One of these lies on each end face of an alternator's stator core, keeps twelve coils of 1.1 mm enamelled wire off the steel and guides them while a needle winds them; each coil builds up 8 mm and ends at radius 52.7 mm. The core has a 79 mm bore, teeth 6 mm wide every 30 degrees, slots between them, which epoxy powder lines 0.25 mm thick, with 3.6 mm mouths and floors at radius 53.5 to 54 and, behind every fourth tooth, a radial slot 1.3 wide and 1.8 long on radius 53.8, while the housing's wall narrows to radius 54.9 at 16.5 mm above the core, where other wires begin. The coils' tails run in a ring on radius 51, 12.8 mm above the face, and must be tied there against 10 g; the copper reaches 145 °C, varnish is baked on, the test voltage is 500 V, and 40,000 are needed a year.

Hot copper and baked varnish call for PPS-GF40, and the quantity for injection moulding. The mould parts at the face that lies on the core, so everything draws straight up or down.

The floor is 0.8 mm thick. Over each tooth a crown rises to 2.3 mm with 2 mm corners, so that the wire doesn't bend over a sharp edge; it is hollowed from below to keep 1.1 mm of wall. Inner and outer walls hold the turns. At its outer end a coil stands 2.3 + 8 = 10.3 mm above the core, so the outer wall and its ribs are 10.3 mm high; at 8.5 mm they would leave the top 1.8 mm of the coil with no wall beside it. Toward the bore the slots narrow and a coil builds up only 6.4 mm. It stands 8.7 mm high there, and an inner wall of 8.5 mm still holds its last wire. At each tooth two ribs on the outer wall leave a 1.6 mm groove, in which the coil's first end comes down, clear of later turns. The ribs alone would make the groove 1 mm deep, and the wire, about 1.2 mm thick over its enamel, would stand out by 0.2 mm. So between the ribs the groove is sunk 0.3 mm into the wall, which still leaves 0.6 mm at the top.

Twelve posts, 16 mm high, stand behind the gaps between the coils. They start at radius 52.7, outside the coils, and rise past the ring of tails, which is tied to them.

Three 1.2 mm pegs enter the core's radial slots. They centre the part and leave 0.3 mm each way for moulding shrinkage.

The model, in CadQuery:

```python
"""Stator insulator."""

from math import cos, radians, sin, tan
import cadquery as cq

POLES = 12
POLE_PITCH = 360 / POLES
CORE_BORE, CORE_INSIDE, SLOT_FLOOR_R = 79, 53.4, 36  # a slot's floor starts square to each tooth, and is round between them
TOOTH_W, SLOT_CORNER_R, SLOT_TOP, SLOT_MOUTH = 6, 0.8, CORE_BORE / 2 + 1.7, 3.6  # the mouth sets the leakage, and passes the winder's needle
INSULATOR_T, INSULATOR_WALL, INSULATOR_D, INSULATOR_H, INSULATOR_DRAFT = 0.8, 1.1, 109.6, 10.3, 0.5  # as high as the coils' outer ends
INNER_WALL_H = 8.5  # the coils are thinner there
PEGS, PEG_R, PEG_D, PEG_L = 3, 53.8, 1.2, 2.5  # they place each insulator on the core
CROWN_R, START_RIB_D, START_GROOVE_W = 2, 2, 1.6  # its crown over each tooth; the ribs between which a coil's first end comes down
START_GROOVE_SINK = 0.3  # into the outer wall, so that this end lies clear of later turns
COIL_END = 52.7
COIL_BEND_R = 1.5
LACE_POST_W, LACE_POST_T, LACE_POST_H = 3.5, 1.8, 16  # one behind each lane: the coils' tails are laced to them, off the housing's wall
RIB_DRAFT = 3


def polar(r, angle):
    return r * cos(radians(angle)), r * sin(radians(angle))


def slope(angle):
    return tan(radians(angle))


def turned(x, y, angle):
    """A point turned about the axis."""
    c, s = polar(1, angle)
    return x * c - y * s, x * s + y * c


def at_poles(tool):
    """A solid, repeated at every pole."""
    return cq.Workplane().polarArray(0, 0, 360, POLES).eachpoint(lambda loc: tool.val().moved(loc))


def core_pins(reach, angles, d, z0, z1, draft):
    """Round pins, d across at z0, that narrow toward z1."""
    tip = (d / 2 - abs(z1 - z0) * slope(draft), z1)
    pin = cq.Workplane("XZ").polyline([(0, z0), (d / 2, z0), tip, (0, z1)]).close().revolve(360, (0, 0, 0), (0, 1, 0))
    return cq.Workplane().pushPoints([polar(reach, a) for a in angles]).eachpoint(lambda loc: pin.val().moved(loc))


def in_slot(depth, aside):
    """A point so far out along the first slot, and so far from its middle toward the tooth on the x axis."""
    return turned(depth, -aside, POLE_PITCH / 2)


def behind_tip(y):
    """A point on the sloping back of that tooth's tip."""
    return SLOT_TOP / cos(radians(POLE_PITCH / 2)) - y * slope(POLE_PITCH / 2), y


def slot_wall():
    """The corners of the first slot from lip to lip. A third number rounds that corner."""
    side = TOOTH_W / 2
    half = [in_slot(SLOT_TOP, SLOT_MOUTH / 2), (*behind_tip(side), SLOT_CORNER_R), (CORE_INSIDE, side, SLOT_CORNER_R)]
    floor = (CORE_INSIDE, CORE_INSIDE * slope(POLE_PITCH / 2), SLOT_FLOOR_R)
    return [*half, floor, *[(*turned(x, -y, POLE_PITCH), *r) for x, y, *r in reversed(half)]]


def core_inside():
    """The slots"""
    points = [in_slot(CORE_BORE / 2 - 1, SLOT_MOUTH / 2), *slot_wall(), in_slot(CORE_BORE / 2 - 1, -SLOT_MOUTH / 2)]
    slot = cq.Workplane().polyline([p[:2] for p in points]).close().extrude(INSULATOR_H)
    for p in points:
        if len(p) == 3:
            slot = slot.edges(cq.selectors.NearestToPointSelector((*p[:2], INSULATOR_H / 2))).fillet(p[2])
    return at_poles(slot)


CROWN_H = INSULATOR_T + COIL_BEND_R


def trough(bore, outer):
    """The insulator's floor between its two walls."""
    lean, inner_lean, foot = (h * slope(INSULATOR_DRAFT) for h in (INSULATOR_H, INNER_WALL_H, INSULATOR_T))
    return (
        cq.Workplane("XZ")
        .polyline([
            (bore, 0),
            (outer + INSULATOR_WALL, 0),
            (outer + INSULATOR_WALL - lean, INSULATOR_H),
            (outer + lean, INSULATOR_H),
            (outer + foot, INSULATOR_T),
            (bore + INSULATOR_WALL - foot, INSULATOR_T),
            (bore + INSULATOR_WALL - inner_lean, INNER_WALL_H),
            (bore + inner_lean, INNER_WALL_H),
        ])
        .close()
        .revolve(360, (0, 0, 0), (0, 1, 0))
    )


def crown_hollows():
    hollow = (
        cq.Workplane()
        .center((SLOT_TOP + COIL_END) / 2, 0)
        .slot2D(COIL_END - SLOT_TOP, TOOTH_W / 2)
        .extrude(CROWN_H - INSULATOR_WALL, taper=RIB_DRAFT)
    )
    return at_poles(hollow)


def lacing_posts():
    """They stand outside the reach of the winder's needle"""
    section = cq.Sketch().rect(LACE_POST_T, LACE_POST_W).vertices().fillet(LACE_POST_T / 4)
    post = (
        cq.Workplane()
        .placeSketch(section)
        .extrude(LACE_POST_H, taper=INSULATOR_DRAFT)
        .translate((COIL_END + LACE_POST_T / 2, 0, 0))
        .rotate((0, 0, 0), (0, 0, 1), POLE_PITCH / 2)
    )
    return at_poles(post)


bore, outer = CORE_BORE / 2, INSULATOR_D / 2 - INSULATOR_WALL
crown = (
    cq.Workplane("YZ", origin=(bore + INSULATOR_WALL / 2, 0, 0))
    .rect(TOOTH_W, CROWN_H, centered=(True, False))
    .extrude(outer - bore)
    .edges("|X and >Z")
    .fillet(CROWN_R)
)
rib = core_pins(COIL_END + START_RIB_D / 2, [0], START_RIB_D, INSULATOR_T, INSULATOR_H, INSULATOR_DRAFT)
rib_y = (START_RIB_D + START_GROOVE_W) / 2
groove_back = outer + START_GROOVE_SINK
groove = (  # cut before the ribs are added, which make its sides
    cq.Workplane("XZ", origin=(0, rib_y, 0))
    .polyline([
        (COIL_END, INSULATOR_T),
        (groove_back, INSULATOR_T),
        (groove_back + INSULATOR_H * slope(INSULATOR_DRAFT), INSULATOR_H),
        (COIL_END, INSULATOR_H),
    ])
    .close()
    .extrude(2 * rib_y)
)

result = (
    trough(bore, outer)
    .cut(core_inside())
    .cut(at_poles(groove))
    .union(at_poles(crown))
    .union(at_poles(rib.translate((0, -rib_y, 0))))
    .union(at_poles(rib.translate((0, rib_y, 0))))
    .union(lacing_posts())
    .cut(crown_hollows())
    .union(core_pins(PEG_R, [k * 360 / PEGS for k in range(PEGS)], PEG_D, 0, -PEG_L, RIB_DRAFT))
)
```
